This is the gripping jaw of an 80 mm independent chuck; four per chuck, 12,000 a year. One shape must do everything: bar from 6 to 35 mm with four jaws meeting at the centre, discs up to 80 mm by the outside, and rings by bores from 40 mm. It may be put in either way round.

Heights are from the axis of the screw that drives it. The jaw slides in a radial slot: floor at 5, 16 mm wide up to 11; two ribs 9 mm apart from 11 to 17.5; then 15 mm wide up to the chuck's face at 21. Nothing may stand above 44.

The screw lies 12 to 39 mm from the chuck's axis. It has a left-hand square thread, 14.95 mm outside, 12.5 mm root, 3 mm lead, 1.6 mm grooves. It pushes with up to 4.7 kN, and at the widest setting only its outer 18 mm is engaged, with about 3.5 threads working. Work bears at up to 2.5 kN. Swarf gets everywhere.

Hard gripping faces and loaded thread teeth call for a case-hardened steel, 16MnCr5, milled from bar and ground. At the widest setting the teeth carry 4,700 N / (3.5 × 10.4 mm²) = 129 MPa.

The jaw is 14.96 mm wide with 6.54 mm flank grooves, so it has 0.04 mm of play each way. Its underside is a sector of a nut, milled with a disc cutter tilted 4 degrees and countersunk at both ends, so it meshes either way round.

At 38 mm long it covers the whole screw when closed. The nose is bevelled to a 5 mm land, which lets four jaws close to 5 mm. V-grooves cross the nose and heel.

Two hollow steps have radii of 40 and 27.5 mm about one centre, 14 mm beyond the heel, so they fit 80 and 55 mm discs fully. Each has a pad raised 1 mm to seat the work, and a relief at the riser's foot for the grinding wheel.

The model, in FreeCAD:

```python
"""Jaw. X runs from the nose to the heel, not from the chuck's axis; Z is the height from the screw's axis."""

import math

import FreeCAD as App
import Part
from FreeCAD import Vector

SLOT_W = 15
UNDERCUT_Z, RIB_LOW, RIB_HIGH = 5, 11, 17.5
GUIDE_PLAY = 0.04
LEAD, LEAD_ANGLE = 3, 4
THREAD_GAP = 1.6  # the same groove in screw and jaw
NUT_BORE_D = 12.8
NUT_ROOT_D, NUT_ROOT_Z = 14.5, 0.5  # the jaw's tooth gaps, centred just above the screw's axis
JAW_L, JAW_W, WEB_W = 38, SLOT_W - GUIDE_PLAY, 8
GROOVE_LOW, GROOVE_HIGH = RIB_LOW - GUIDE_PLAY / 2, RIB_HIGH + GUIDE_PLAY / 2
GROOVE_FILLET, GROOVE_CHAMFER = 0.5, 0.5  # the chamfer clears the corner above the rib
JAW_FOOT, JAW_TOP = UNDERCUT_Z + 0.3, 37.5
NOSE_W, HEEL_W = 5, 4  # lands between the 45 degree bevels
STEP_CENTRE = 52  # risers and pads are arcs about this point
STEP_H, PAD_H = 6.5, 1
RISER_RADII, PAD_RADII = (40, 27.5), (32.5, 21)
RISER_TOPS = (JAW_TOP, JAW_TOP - STEP_H)
HEEL_TOP = JAW_TOP - 2 * STEP_H
RISER_GROOVE_DROP, RISER_GROOVE_DEPTH = 2.5, 0.6
RELIEF_D, RELIEF_SET = 2, 0.5  # slanted grinding relief at the foot of each riser
TOOTH_PITCH, TOOTH_DEPTH = 4.3, 1.3
HEEL_GROOVES = [HEEL_TOP - TOOTH_PITCH * (k + 1) for k in range(3)]
NOSE_GROOVES = [JAW_TOP - 3 - TOOTH_PITCH * k for k in range(6)]
JAW_CHAMFER = 0.6
NUT_MOUTH_D = 17
TOOTH_GAPS, HEEL_GAP = range(LEAD, JAW_L, LEAD), JAW_L - THREAD_GAP / 2  # the last takes off the thin end tooth

X, Y, Z = Vector(1, 0, 0), Vector(0, 1, 0), Vector(0, 0, 1)


def arc_x(radius, y):
    """Where an arc about the centre of the jaw's steps passes y."""
    return STEP_CENTRE - math.sqrt(radius ** 2 - y ** 2)


def polygon_face(points):
    """Flat face inside a closed outline."""
    return Part.Face(Part.makePolygon([*points, points[0]]))


def diamond(centre, a, b):
    """Square face with its corners at a and b to either side of the centre."""
    return polygon_face([centre + a, centre + b, centre - a, centre - b])


def turn_about_step_centre(face):
    """Full turn about the upright axis of the jaw's steps."""
    return face.revolve(Vector(STEP_CENTRE, 0, 0), Z, 360)


half = JAW_W / 2
nose_bevel, heel_bevel = half - NOSE_W / 2, half - HEEL_W / 2
jaw = polygon_face([
    Vector(x, y, JAW_FOOT) for x, y in [
        (0, -NOSE_W / 2), (nose_bevel, -half), (JAW_L - heel_bevel, -half), (JAW_L, -HEEL_W / 2),
        (JAW_L, HEEL_W / 2), (JAW_L - heel_bevel, half), (nose_bevel, half), (0, NOSE_W / 2),
    ]
]).extrude(Z * (JAW_TOP - JAW_FOOT))

# Two hollow steps, each with a raised pad that seats the work
for riser, pad, top in zip(RISER_RADII, PAD_RADII, RISER_TOPS):
    tread, seat = top - STEP_H, top - STEP_H + PAD_H
    step = polygon_face([
        Vector(STEP_CENTRE + r, 0, z) for r, z in [
            (0, tread), (pad - PAD_H, tread), (pad, seat), (riser, seat),
            (riser, top - JAW_CHAMFER), (riser + JAW_CHAMFER, top), (0, top),
        ]
    ])
    jaw = jaw.cut(turn_about_step_centre(step))
upper_faces = [
    face for face in jaw.Faces
    if isinstance(face.Surface, Part.Plane)
    and abs(face.Surface.Axis.z) > 0.999
    and face.CenterOfMass.z > JAW_FOOT + 1
]
straight_edges = [edge for face in upper_faces for edge in face.Edges if isinstance(edge.Curve, Part.Line)]
jaw = jaw.makeChamfer(JAW_CHAMFER, straight_edges)
for riser, top in zip(RISER_RADII, RISER_TOPS):
    for side in (1, -1):
        corner = diamond(Vector(arc_x(riser, half), side * half, top), X * JAW_CHAMFER, Y * JAW_CHAMFER)
        jaw = jaw.cut(corner.extrude(Z * (PAD_H - STEP_H)))

# A gripping groove in each riser, and a relief at its foot
for riser, top in zip(RISER_RADII, RISER_TOPS):
    groove = diamond(
        Vector(STEP_CENTRE + riser, 0, top - RISER_GROOVE_DROP),
        X * RISER_GROOVE_DEPTH,
        Z * RISER_GROOVE_DEPTH,
    )
    jaw = jaw.cut(turn_about_step_centre(groove))

    x, z = riser - RELIEF_SET, top - STEP_H + PAD_H - RELIEF_SET
    centre = Vector(STEP_CENTRE + x, 0, z)
    offset = RELIEF_D / 2 / math.sqrt(2)
    across, tip = Vector(offset, 0, offset), Vector(offset, 0, -offset)
    slant = Vector(-RELIEF_D, 0, RELIEF_D)
    end = Part.Arc(centre + across, centre + tip, centre - across).toShape()
    sides = Part.makePolygon([
        centre - across, centre - across + slant, centre + across + slant, centre + across,
    ])
    relief = Part.Face(Part.Wire([end, *sides.Edges]))
    jaw = jaw.cut(turn_about_step_centre(relief))

# Serrations across nose and heel
for x, z in [(0, z) for z in NOSE_GROOVES] + [(JAW_L, z) for z in HEEL_GROOVES]:
    serration = diamond(Vector(x, -half, z), X * TOOTH_DEPTH, Z * TOOTH_DEPTH)
    jaw = jaw.cut(serration.extrude(Y * JAW_W))

# Guide grooves
guide_w = JAW_W - WEB_W
for side in (1, -1):
    guide = Part.makeBox(
        JAW_L, guide_w, GROOVE_HIGH - GROOVE_LOW, Vector(0, side * half - guide_w / 2, GROOVE_LOW)
    )
    long_edges = [edge for edge in guide.Edges if abs(edge.tangentAt(edge.FirstParameter).x) > 0.5]
    guide = guide.makeFillet(GROOVE_FILLET, long_edges)
    guide_chamfer = diamond(Vector(0, side * half, GROOVE_HIGH), Y * GROOVE_CHAMFER, Z * GROOVE_CHAMFER)
    jaw = jaw.cut(guide).cut(guide_chamfer.extrude(X * JAW_L))

# Sector of a nut with teeth at the lead angle, countersunk at both ends so that the jaw enters either way round
bore_r, mouth_r = NUT_BORE_D / 2, NUT_MOUTH_D / 2
bore = polygon_face([
    Vector(x, y, 0) for x, y in [
        (0, 0), (JAW_L, 0), (JAW_L, mouth_r), (JAW_L - mouth_r + bore_r, bore_r),
        (mouth_r - bore_r, bore_r), (0, mouth_r),
    ]
]).revolve(Vector(0, 0, 0), X, 360)
jaw = jaw.cut(bore)
lead = math.radians(LEAD_ANGLE)
tooth_axis = Vector(math.cos(lead), -math.sin(lead), 0)
tooth_gap = Part.makeCylinder(NUT_ROOT_D / 2, THREAD_GAP, tooth_axis * (-THREAD_GAP / 2), tooth_axis)
for x in (*TOOTH_GAPS, HEEL_GAP):
    jaw = jaw.cut(tooth_gap.translated(Vector(x, 0, NUT_ROOT_Z)))

result = jaw.removeSplitter()
Part.show(result)
```
